Small part, 1,600 a year: it broadens the foot of a forearm plate where a robot's gripper head is clamped to it.

The forearm plate is 3 mm thick and stands on edge between two horizontal plates, 15.4 mm apart, which are drawn together. Your part lies flat against its outer face and fills the same height. Measured from the front clamp screw's axis, two M3 screws join it to the forearm plate at 8.5 and 18.5 mm, at mid-height. The rear clamp screw stands at 26 mm. Both clamp screws are 3.5 mm thick and stand upright, 5.9 mm out from the forearm plate's face. The horizontal plates end 10.4 mm out from that face.

If the servo stalls, 0.59 N m passes between forearm and head.

The two clamp screws leave 26 - 3.5 = 22.5 mm between them. A block 21 mm long fits with 0.75 mm free at each end, and gives the clamp the longest seat that the gap allows.

It is 5.6 mm thick. With the 3 mm forearm plate, that makes a foot 8.6 mm wide under the clamp, well inside the edge of the horizontal plates. The height is cut to the full 15.4 mm so that the block shares the clamping load with the forearm plate.

Laser-cut cast acrylic suits it: a rectangle with two holes that nests in the waste between larger pieces. The holes are 4 mm for M3 screws, so the block can settle level with the forearm plate before the screws are tightened. At stall those screws carry a couple of 590 / 10 = 59 N each, mostly by friction.

CAD program (CadQuery, mm):

```python
"""Side block, drawn flat: x runs rearward, with the front clamp screw's axis at x = -61; y is up, from the lower plate's top at y = 7.6; z is the thickness."""

import cadquery as cq

PINK = 5.6  # cast acrylic, 0.22 inch
CUT_HOLE = 4  # M3 and No. 6-32 that only clamp: the narrowest that the laser cuts in the pink sheet
HEAD_UNDER = 2
BLOCK_UNDER = HEAD_UNDER + PINK
COVER_UNDER = 23
BLOCK_Y, BLOCK_SCREWS = (-58.5, -37.5), (-52.5, -42.5)
BLOCK_MID = (BLOCK_UNDER + COVER_UNDER) / 2

result = (
    cq.Workplane("XY")
    .moveTo(sum(BLOCK_Y) / 2, BLOCK_MID)
    .rect(BLOCK_Y[1] - BLOCK_Y[0], COVER_UNDER - BLOCK_UNDER)
    .pushPoints([(y, BLOCK_MID) for y in BLOCK_SCREWS])
    .circle(CUT_HOLE / 2)
    .extrude(PINK)
)
```
